Sand in sea water would wear the spline that drives a pump impeller, so the impeller's outer end needs closing. Take the floor of the recess in that end as zero.

- Recess: 18 mm across and 3.5 mm deep, in rubber; its floor is the end of a brass core with a splined hole. The hole is countersunk to 16.6 mm across, which leaves a ring 0.7 mm wide to sit on.
- The shaft's end lies 0.5 mm below the floor.
- A fixed cover lies 3.37 mm above the floor. The plug turns with the impeller, at up to 3,000 rpm, and must not rub on it.
- It is pushed in by hand, stays put by itself, and comes out when the impeller is changed.
- One per pump, so 1,000 a year.

A soft plug that is slightly too large holds itself and seals at once. This one is neoprene, pressed in a shut mould. At 18.8 mm across it is squeezed by up to 0.8 mm in the 18 mm recess.

It is 3 mm thick, which would leave 0.37 mm free under the cover when it sits on the floor. But rubber keeps its volume, so the squeeze thickens the plug: to 3 × (18.8 / 18)² = 3.27 mm if the recess did not give at all. That still leaves 0.1 mm. The recess is rubber too and takes part of the squeeze, so the real gap lies between the two. The inner edge has a 0.5 mm chamfer to start it by hand.

The inner face is hollowed 1.2 mm deep, which leaves a web of 1.8 mm and a rim of about 1.9 mm behind the chamfer. The even wall cures evenly, and the rim can give as it goes in. The hollow's sides lean by 10°, so the plug leaves the mould easily. The outer face is plain.

The part in CadQuery (millimetres):

```python
"""Spline plug."""

import cadquery as cq

EDGE = 0.5
RECESS_D = 18
PLUG_D, PLUG_L, PLUG_WALL = RECESS_D + 0.8, 3, 1.8

recess = (
    cq.Workplane("XY")
    .circle(PLUG_D / 2 - PLUG_WALL)
    .extrude(PLUG_L - PLUG_WALL, taper=10)
)

plug = (
    cq.Workplane("XY")
    .circle(PLUG_D / 2)
    .extrude(PLUG_L)
    .faces("<Z")
    .edges()
    .chamfer(EDGE)
    .cut(recess)
)

result = plug
```
